Design the turning body of a palletizing arm, 120 a year. Datum: centre of the waist reducer's mounting face; x forward, y left, z up.

- **Waist reducer:** pilot 340, sixteen M12 on 372. Its 270 mm gear runs in oil at z 93 to 123; a 90 mm cable tube rises inside.
- **Waist motor:** upright, 165 from the axis at 205°, face z 195, spigot 114.3, four M12 on 200.
- **Shoulder axis:** x 260, z 487.5. Adapters seat at y ±205: pilot 250, flange 300, sixteen M12 on 275. Two arm hubs turn between them.
- **Levelling rod's pin:** M24 x 1.5, x −5, z 628, face y −227. The rod, 945 between pins, leans with the lower arm in the plane y −252. Its 112 mm collar, halfway along and bowed 72 to the back, must clear the cheek up to 88.5° forward.
- **Waist stop pin:** 45 mm, hanging at x 280 from z 70.
- **Lower arm's stop:** a 70 mm bush circles the shoulder at radius 236, y −125 to −165. Stop it just past 40° back and 85° forward: 160 kN.
- **Upper arm's stops:** two M10 dampers, 50 across and 40 long, radius 236, y 128, faces at 248° and −38°: 60 kN.

Two cheeks on a round table hold the shoulder from both sides. With all its bosses and lugs this is a casting: ductile iron, cast on its side, with one core for everything between the cheeks. The waist's pilot is milled first and is the datum for the other three sides.

The cheeks are 28 thick and grow to 65 in a ring round each reducer seat. A front wall ties them together. The table is hollow, forms the gear's oil room and carries the motor's pad.

The stops set the rest. 160 kN on a lug that merely stood on a cheek would bend that cheek, so each of the lower arm's lugs is the head of a rib. The rear rib runs down to the table, where a knee braces it. The front one runs into the front wall through an R30 haunch. The damper lugs on the other cheek have feet that reach into its ring.

The model, in FreeCAD:

```python
"""Turret. Its z is 255 more than the brief's: the waist reducer's mounting face lies at z 255. The near side is negative y."""

import math

import FreeCAD as App
import Part
from FreeCAD import Vector

UP, DOWN = Vector(0, 0, 1), Vector(0, 0, -1)
EAST = Vector(1, 0, 0)
ORIGIN = Vector(0, 0, 0)
XZ = App.Placement(ORIGIN, App.Rotation(EAST, 90))
YZ = App.Placement(ORIGIN, App.Rotation(Vector(1, 1, 1), 120))
COARSE = {10: 1.5, 12: 1.75}


class Holes:
    """Like holes. points: their mouths; way: out of the metal."""

    def __init__(self, points, way, d, depth, through=False, pitch=0):
        self.points = [Vector(p) for p in points]
        self.way = Vector(way)
        self.d, self.depth, self.through, self.pitch = d, depth, through, pitch

    @property
    def core(self):
        return round(self.d - self.pitch + 0.01, 1) if self.pitch else self.d

    @property
    def drilled(self):
        return self.depth if self.through else self.depth + 2 * self.pitch

    def at(self, place):
        return Holes([place.multVec(p) for p in self.points], place.Rotation.multVec(self.way),
                     self.d, self.depth, self.through, self.pitch)

    def seats(self):
        return [App.Placement(p, App.Rotation(UP, self.way)) for p in self.points]


def move(x, y, z=0):
    return App.Placement(Vector(x, y, z), App.Rotation())


def turn(axis, angle):
    return App.Placement(ORIGIN, App.Rotation(axis, angle))


def placed(shape, place):
    return shape.transformed(place.toMatrix())


def polar(radius, angle):
    return radius * math.cos(math.radians(angle)), radius * math.sin(math.radians(angle))


def circle_of(d, count, z, start=0):
    return [(*polar(d / 2, start + 360 * k / count), z) for k in range(count)]


def grid(xs, ys, zs):
    return [(x, y, z) for x in xs for y in ys for z in zs]


def both(size, about=0):
    return about - size, about + size


def clear(points, way, d, depth):
    return Holes(points, way, d, depth, True)


def tapped(points, way, d, depth, through=False, pitch=0):
    return Holes(points, way, d, depth, through, pitch or COARSE[d])


SHOULDER_X, SHOULDER_Z = 260, 742.5
LOWER_LENGTH = 945
REAR_LEG = polar(300, 152)
LEAN_RANGE = (-40, 85)
DRAFT = 1.2
LEAD_IN = 1
PILOT_PLAY = 0.12
MODULE = 3
GAUGE_D = 8  # reamed holes for the gauge pins by which each axis is set to zero
MOTOR_SPIGOT, MOTOR_CIRCLE, MOTOR_SCREW = 114.3, 200, 12  # 180 frame
CORD_SEAT = 2
WAIST_STOP_R, STOP_PIN_D = 280, 45
WAIST_CASE_Z = (203, 255)
WAIST_PILOT = 340
GEAR_TEETH = 88
WAIST_PINION_TEETH = 22
WAIST_MOTOR_ANGLE, WAIST_MOTOR_Z = 205, 450
WAIST_MOTOR_XY = polar(MODULE * (GEAR_TEETH + WAIST_PINION_TEETH) / 2, WAIST_MOTOR_ANGLE)
CASE_CIRCLE = 372
CASE_SCREWS = 16
EYE_R = 43
LUG_GAP = 25
LUG_T = 45
LUG_BORE = Holes([(0, 0, -LUG_GAP)], UP, 30, 14)
LUG_THREAD = tapped([(0, 0, -LUG_GAP)], UP, 24, LUG_T, True, 1.5)
LOWER_ROD_Z = 252
NECK_R, TABLE_R, TABLE_Z, TURRET_DECK = 200, 230, (328, 420), (55, 352, 418, 444)
CHEEK_IN, CHEEK_OUT, CHEEK_TOP, RING_IN, RING_OUT, RING_R = 192, 220, 936, 180, 245, 190
CHEEK = [(-8, 405), (120, 405, 20), (135, 418, 20), (345, 418, 30), (455, 690, 400), (532, CHEEK_TOP, 50)]
NEAR_CHEEK, FAR_CHEEK = [*CHEEK, (-75, CHEEK_TOP, 50), (-8, 790, 150)], [*CHEEK, (75, CHEEK_TOP, 170)]
FRONT_WALL = [(322, 430), (344, 430), (398, 565, 8), (378, 572, 8)]
LIFT_EYE, CHEEK_PORT = (466, 890, 42), (322, 508, 74, 48)
STOP_RADIUS = 236
STOP_LUG_IN = 135
STOP_LUG_ANGLE = 90 - LEAN_RANGE[1] - 15
STOP_WEB, STOP_WEB_Z = [(130, -112), (264, -30, 22), (264, 30, 22), (120, 135)], (172, 219)
REAR_RIB = [(3, 410), (31, 410), (31, 765, 60), (107, 877, 12), (58, 910, 12), (3, 790, 120)]
FRONT_RIB = [(356, 500), (368, 500), (425, 590, 200), (512, 682, 20), (518, 720, 12), (463, 730, 8)]
RIB_ROOT_R, RIB_KNEE = 9, [(85, 410), (85, 430), (140, 720), (140, 410)]
HAUNCH_R, HAUNCH_Z = 30, 566
CRANK_STOPS = [(248, 1), (-38, -1)]
CRANK_LUG_Z = 100
CRANK_DAMPER_L = 40
CRANK_DAMPER_Z = 128
CRANK_LUG = [(204, 0, 6), (268, 0, 6), (268, 22, 10), (234, 52, 10), (204, 52, 6)]
CRANK_LUG_FOOT = [(172, -55), (280, -12, 12), (280, 28, 20), (239, 64, 20), (192, 64, 12), (142, 35)]
GAUGE_R, GAUGE_ANGLE = 212, 205  # at the zeros of axes 2 and 3 a pin passes through each cheek into its link
GEAR_ROOM = [(0, 215), (162, 215), (162, 338, 6), (208, 342, 10), (208, 398, 10), (48, 398), (48, 470),
             (0, 470)]
MOTOR_PAD_R, PINION_POCKET, PIN_BOSS_R, PIN_BOSS_Z, PLUG_XY = 116, (84, 340), 43, 325, polar(228, -32)
PAD_BOSS_XY, PAD_BOSS_R, PAD_BOSS_Z = polar(260, WAIST_MOTOR_ANGLE), 17, 378  # under the rim of the waist motor's pad
ADAPTER_SEAT = 205
TO_SHOULDER = move(SHOULDER_X, 0, SHOULDER_Z) * turn(EAST, 90)
SIDES = (App.Placement(), turn(Vector(0, 1, 0), 180))
ADAPTER_CIRCLE, ADAPTER_SCREWS = 275, 16
CHEEK_BORES = [hole.at(TO_SHOULDER * side)
               for side in SIDES
               for hole in (Holes([(0, 0, RING_OUT)], UP, 302, RING_OUT - ADAPTER_SEAT),
                            Holes([(0, 0, ADAPTER_SEAT)], UP, 250, ADAPTER_SEAT - RING_IN, True))]
CHEEK_THREADS = [tapped(circle_of(ADAPTER_CIRCLE, ADAPTER_SCREWS, ADAPTER_SEAT, 11.25), UP, 12, ADAPTER_SEAT - RING_IN,
                        True)
                 .at(TO_SHOULDER * side) for side in SIDES]
TURRET_PIN = TO_SHOULDER * move(*REAR_LEG, LOWER_ROD_Z)
TURRET_GROOVE = Holes([(0, 0, WAIST_CASE_Z[1])], DOWN, WAIST_PILOT + 7, CORD_SEAT)
TURRET_PILOT = Holes([(0, 0, WAIST_CASE_Z[1] + CORD_SEAT)], DOWN, WAIST_PILOT + PILOT_PLAY, 13)
TURRET_COLLAR_R, GROMMET_SEAT = 70, Holes([(0, 0, WAIST_MOTOR_Z)], UP, 124, 13)
TURRET_SEAL_SEAT = Holes([(0, 0, WAIST_MOTOR_Z - GROMMET_SEAT.depth)], UP, 110, 22)
TURRET_THREADS = tapped(circle_of(CASE_CIRCLE, CASE_SCREWS, WAIST_CASE_Z[1], 11.25), DOWN, 12, 26)
STOP_PIN_SEAT = Holes([(WAIST_STOP_R, 0, PIN_BOSS_Z)], DOWN, STOP_PIN_D, 70)
STOP_PIN_TOP = PIN_BOSS_Z + STOP_PIN_SEAT.depth
STOP_SCREW_HOLE = clear([(WAIST_STOP_R, 0, TURRET_DECK[3])], UP, 11, TURRET_DECK[3] - STOP_PIN_TOP)
CHEEK_GAUGES = [clear([(*polar(GAUGE_R, GAUGE_ANGLE), s * CHEEK_OUT)], (0, 0, s), GAUGE_D, CHEEK_OUT - CHEEK_IN)
                .at(TO_SHOULDER) for s in (1, -1)]
CRANK_DAMPER_THREADS = [tapped([(0, 0, -CRANK_DAMPER_Z)], (0, -s, 0), 10, 15)
                        .at(TO_SHOULDER * turn(UP, a) * move(STOP_RADIUS, s * CRANK_DAMPER_L)) for a, s in CRANK_STOPS]
TO_WAIST_MOTOR = move(*WAIST_MOTOR_XY, WAIST_MOTOR_Z)
OIL_THREADS = [tapped([(*polar(185, 150), TABLE_Z[1])], UP, 16, 22, True, 1.5),
               tapped([(*polar(TABLE_R + 28, -32), 372)], (*polar(1, -32), 0), 16, 54, True, 1.5)]  # fill and level
TIE_DOWN_HOLES = clear(grid((240, 305), both(75), [TURRET_DECK[3]]), UP, 9, 34)
CHEEK_FIXTURE_HOLES = [clear([(x, s * CHEEK_OUT, z) for x, z in ((65, 475), (60, 600), (140, 470), (408, 912))],
                             (0, s, 0), 9, CHEEK_OUT - CHEEK_IN) for s in (-1, 1)]
ROD_BOW = 72
LOWER_COLLAR = move(LOWER_LENGTH / 2, ROD_BOW) * turn(Vector(0, 1, 0), 90)
TYRE_OVERRUN, COLLAR_HOLLOW = 3.5, [(0, -70), (40, -70), (59, -35, 20), (59, 35, 20), (40, 70), (0, 70)]
TO_COLLAR_HOLLOW = TURRET_PIN * turn(UP, 90 - LEAN_RANGE[1] - TYRE_OVERRUN) * LOWER_COLLAR


def corner_ways(corners):
    """Each corner's point, the directions into and out of it, its turn and its radius."""
    points = [Vector(c[0], c[1], 0) for c in corners]
    found = []
    for k, p in enumerate(points):
        come = (p - points[k - 1]).normalize()
        go = (points[(k + 1) % len(points)] - p).normalize()
        angle = math.atan2(come.cross(go).z, come.dot(go))
        found.append((p, come, go, angle, corners[k][2] if len(corners[k]) > 2 else 0))
    return found


def bends(corners, z=0):
    """The start, middle, end, centre and turn in degrees of the arc at each corner."""
    found = []
    for p, come, go, angle, radius in corner_ways(corners):
        p = p + Vector(0, 0, z)
        reach = radius * math.tan(abs(angle) / 2)
        inward = (go - come).normalize()
        centre = p + inward * (radius / math.cos(angle / 2))
        found.append((p - come * reach, centre - inward * radius, p + go * reach, centre, math.degrees(angle)))
    return found


def inset(corners, d):
    """The counterclockwise outline, moved inward by d."""
    found = []
    for p, come, go, angle, radius in corner_ways(corners):
        n1, n2 = UP.cross(come), UP.cross(go)
        q = p + (n1 + n2) * (d / (1 + n1.dot(n2)))
        found.append((q.x, q.y, radius - math.copysign(d, angle) if radius else 0))
    return found


def face_within(arcs):
    edges = []
    for k, (start, middle, end, _, _) in enumerate(arcs):
        before = arcs[k - 1][2]
        if not before.isEqual(start, 1e-6):
            edges.append(Part.LineSegment(before, start).toShape())
        if not start.isEqual(end, 1e-6):
            edges.append(Part.Arc(start, middle, end).toShape())
    return Part.Face(Part.Wire(edges))


def outline(corners, plane=App.Placement()):
    """A face through corners (x, y) or (x, y, radius)."""
    return placed(face_within(bends(corners)), plane)


def oblong(x, y, length, width, z=0):
    """The two end arcs of a slot along y."""
    r = width / 2
    arcs = []
    for s in (1, -1):
        centre = Vector(x, y + s * (length / 2 - r), z)
        side = Vector(s * r, 0, 0)
        arcs.append((centre + side, centre + Vector(0, s * r, 0), centre - side, centre, 180))
    return arcs


def drafted(low, high):
    """A solid with sloping sides between two like outlines, given by their arcs."""
    faces = [face_within(low), face_within(high)]
    for k, (start, _, end, centre, angle) in enumerate(low):
        before, top_before, top = low[k - 1][2], high[k - 1][2], high[k][0]
        if not before.isEqual(start, 1e-6):
            faces.append(Part.Face(Part.makePolygon([before, start, top, top_before, before])))
        if not start.isEqual(end, 1e-6):
            side = Part.LineSegment(start, top).toShape()
            faces.append(side.revolve(centre, Vector(0, 0, math.copysign(1, angle)), abs(angle)))
    skin = Part.makeCompound(faces)
    skin.sewShape()
    shell = skin.Shells[0]
    if shell.Volume < 0:  # its faces must look outward
        shell.reverse()
    return Part.makeSolid(shell)


def edges_at(shape, z):
    return [e for e in shape.Edges if all(abs(v.Z - z) < 1e-3 for v in e.Vertexes)]


def stood(shape, root, face):
    if face < root:
        shape = shape.mirror(ORIGIN, UP)
    return shape.translated(Vector(0, 0, root))


def ring(corners):
    return outline(corners, XZ).revolve(ORIGIN, UP, 360)


def boss(x, y, radius, root, face, edge=0):
    """A round cast boss along z that narrows from its root to its face."""
    taper = abs(face - root) * math.tan(math.radians(DRAFT))
    return ring([(0, root), (radius, root), (radius - taper, face, edge), (0, face)]).translated(Vector(x, y, 0))


def slab(corners, root, face, edge):
    """A cast plate along z that narrows from its root to its face, with that face's edges rounded."""
    height = abs(face - root)
    taper = height * math.tan(math.radians(DRAFT))
    part = drafted(bends(corners), bends(inset(corners, taper), height))
    if edge:
        part = part.makeFillet(edge, edges_at(part, height))
    return stood(part, root, face)


def rib(corners, root, face, radius):
    """A cast rib that stands on a wall at root, with a fillet all round its foot."""
    part = slab(corners, 0, abs(face - root), 3)
    box = part.BoundBox
    diagonal = box.DiagonalLength
    wall = Part.makeBox(2 * diagonal, 2 * diagonal, 1, Vector(box.Center.x - diagonal, box.Center.y - diagonal, -1))
    part = wall.fuse(part).removeSplitter().Solids[0]
    part = part.makeFillet(radius, [e for e in edges_at(part, 0) if e.Length < diagonal])
    return stood(part.cut(wall), root, face)


def join(part, *solids):
    for solid in solids:
        part = part.fuse(solid).removeSplitter()
    return part


def cut_round(part, holes, corners):
    tool = ring(corners)
    return part.cut([placed(tool, seat) for seat in holes.seats()])


def drill(part, *sets):
    """Drilled, reamed and tapped holes."""
    for holes in sets:
        r, core = holes.d / 2, holes.core / 2
        if holes.pitch and not holes.through:
            end = [(r, -holes.depth), (core, -holes.depth), (core, -holes.drilled), (0, -holes.drilled)]
        else:
            end = [(r, -holes.drilled), (0, -holes.drilled)]
        part = cut_round(part, holes, [(0, 0), (r, 0), *end])
    return part


def bore(part, *sets):
    """Flat-bottomed seats with a lead-in."""
    for holes in sets:
        r = holes.d / 2
        part = cut_round(part, holes, [(0, 0), (r + LEAD_IN, 0), (r, -LEAD_IN), (r, -holes.depth), (0, -holes.depth)])
    return part


def pin_seat(part, place):
    return drill(bore(part, LUG_BORE.at(place)), LUG_THREAD.at(place))


def motor_threads():
    return tapped(circle_of(MOTOR_CIRCLE, 4, 0, 45), UP, MOTOR_SCREW, MOTOR_SCREW + 9)


def motor_seat():
    return [Holes([(0, 0, 0)], UP, 121, CORD_SEAT), Holes([(0, 0, -CORD_SEAT)], UP, MOTOR_SPIGOT, 5)]


def stop_ribs():
    """The two ribs whose heads stop the lower arm, with z outward."""
    x0, x1, low = REAR_RIB[0][0], REAR_RIB[1][0], STOP_LUG_IN - HAUNCH_R
    haunch = [(HAUNCH_Z, low - 1), (HAUNCH_Z, STOP_LUG_IN, HAUNCH_R), (CHEEK_TOP, STOP_LUG_IN), (CHEEK_TOP, low - 1)]
    part = slab(FRONT_RIB, STOP_WEB_Z[1] - 6, low, 0)
    part = part.cut(outline(haunch, YZ).extrude(EAST * (2 * SHOULDER_X)))
    web = placed(slab(STOP_WEB, *STOP_WEB_Z, 4), move(SHOULDER_X, SHOULDER_Z) * turn(UP, STOP_LUG_ANGLE))
    part = join(part, web)
    part = part.cut(boss(SHOULDER_X, SHOULDER_Z, RING_R + 5, low - 1, RING_IN, 7))
    knee = outline([corner[::-1] for corner in RIB_KNEE], move(x0 + 5, 0) * YZ).extrude(EAST * (x1 - x0 - 10))
    return join(part, rib(REAR_RIB, CHEEK_IN, STOP_LUG_IN, RIB_ROOT_R), knee)


def cheek(corners, *ribs):
    """One cheek, with z outward."""
    part = join(slab(corners, CHEEK_IN, CHEEK_OUT, 6),
                boss(SHOULDER_X, SHOULDER_Z, RING_R + 1, RING_IN, RING_OUT - 2, 5),
                boss(SHOULDER_X, SHOULDER_Z, RING_R - 6, RING_OUT - 2, RING_OUT),
                *ribs)
    part = part.cut(boss(*LIFT_EYE[:2], LIFT_EYE[2] / 2 + 1, CHEEK_OUT, CHEEK_IN - 3))
    x, y, length, width = CHEEK_PORT
    flare = 2 * (CHEEK_OUT - CHEEK_IN) * math.tan(math.radians(2))
    port = drafted(oblong(x, y, length, width, CHEEK_IN), oblong(x, y, length + flare, width + flare, CHEEK_OUT))
    return part.cut(port).removeSplitter()


def crank_lug(side):
    lug, foot = ([(x, side * (CRANK_DAMPER_L + y), *r) for x, y, *r in corners][::side]
                 for corners in (CRANK_LUG, CRANK_LUG_FOOT))
    return join(rib(lug, -RING_IN, -CRANK_LUG_Z, RIB_ROOT_R), slab(foot, -RING_IN, -STOP_WEB_Z[1], 4))


def across(corners):
    """A wall between the cheeks."""
    wide = CHEEK_IN + 4
    return outline(corners, move(0, wide) * XZ).extrude(Vector(0, -2 * wide, 0))


def turret_skin():
    seat, (low, top), (x0, x1, z0, z1) = WAIST_CASE_Z[1], TABLE_Z, TURRET_DECK
    face = WAIST_MOTOR_Z
    table = [(0, seat), (NECK_R, seat), (NECK_R, low, 6), (TABLE_R, low + 2, 6), (TABLE_R, top - 2, 8), (NECK_R, top),
             (TURRET_COLLAR_R + 2, top, 4), (TURRET_COLLAR_R, face), (0, face)]
    pad = [(0, low + 4), (58, low + 4), (MOTOR_PAD_R, top + 4, 10), (MOTOR_PAD_R, face), (0, face)]
    part = join(ring(table),
                ring(pad).translated(Vector(*WAIST_MOTOR_XY, 0)),
                boss(*PAD_BOSS_XY, PAD_BOSS_R, z1, PAD_BOSS_Z, 4),
                across([(x0, z0 - 8), (x1 - 20, z0), (x1 - 12, z1), (x0 + 50, z1, 10)]),
                across(FRONT_WALL),
                placed(cheek(NEAR_CHEEK, stop_ribs()), XZ),
                placed(cheek(FAR_CHEEK).mirror(ORIGIN, UP), XZ))
    part = part.cut(placed(ring(COLLAR_HOLLOW), TO_COLLAR_HOLLOW))
    lug = LOWER_ROD_Z - LUG_GAP
    return join(part,
                placed(boss(*REAR_LEG, EYE_R - 3, lug - LUG_T, lug), TO_SHOULDER),
                boss(WAIST_STOP_R, 0, PIN_BOSS_R + 2, z0 + 5, PIN_BOSS_Z),
                # a web ties the stop pin's boss to the table
                Part.makeBox(50, 70, z0 - low, Vector(TABLE_R + 12 - 25, -35, low + 4)),
                *[placed(crank_lug(side), TO_SHOULDER * turn(UP, angle)) for angle, side in CRANK_STOPS],
                # boss of the level plug
                Part.makeCylinder(30, top - low - 2, Vector(*PLUG_XY, low + 6)))


def turret_room():
    pocket = Part.makeCylinder(PINION_POCKET[0] / 2, GEAR_ROOM[-1][1] - PINION_POCKET[1],
                               Vector(*WAIST_MOTOR_XY, PINION_POCKET[1]))
    return join(ring(GEAR_ROOM), pocket)


part = turret_skin().cut(turret_room())
part = bore(part, TURRET_GROOVE, TURRET_PILOT, GROMMET_SEAT, TURRET_SEAL_SEAT, *CHEEK_BORES)
part = bore(part, *[seat.at(TO_WAIST_MOTOR) for seat in motor_seat()])
part = bore(part, STOP_PIN_SEAT)
part = drill(part, TURRET_THREADS, STOP_SCREW_HOLE, TIE_DOWN_HOLES, *CHEEK_FIXTURE_HOLES, *CHEEK_THREADS, *OIL_THREADS)
part = drill(part, motor_threads().at(TO_WAIST_MOTOR), *CHEEK_GAUGES, *CRANK_DAMPER_THREADS)
part = pin_seat(part, TURRET_PIN)

result = part.removeSplitter()
Part.show(result)
```
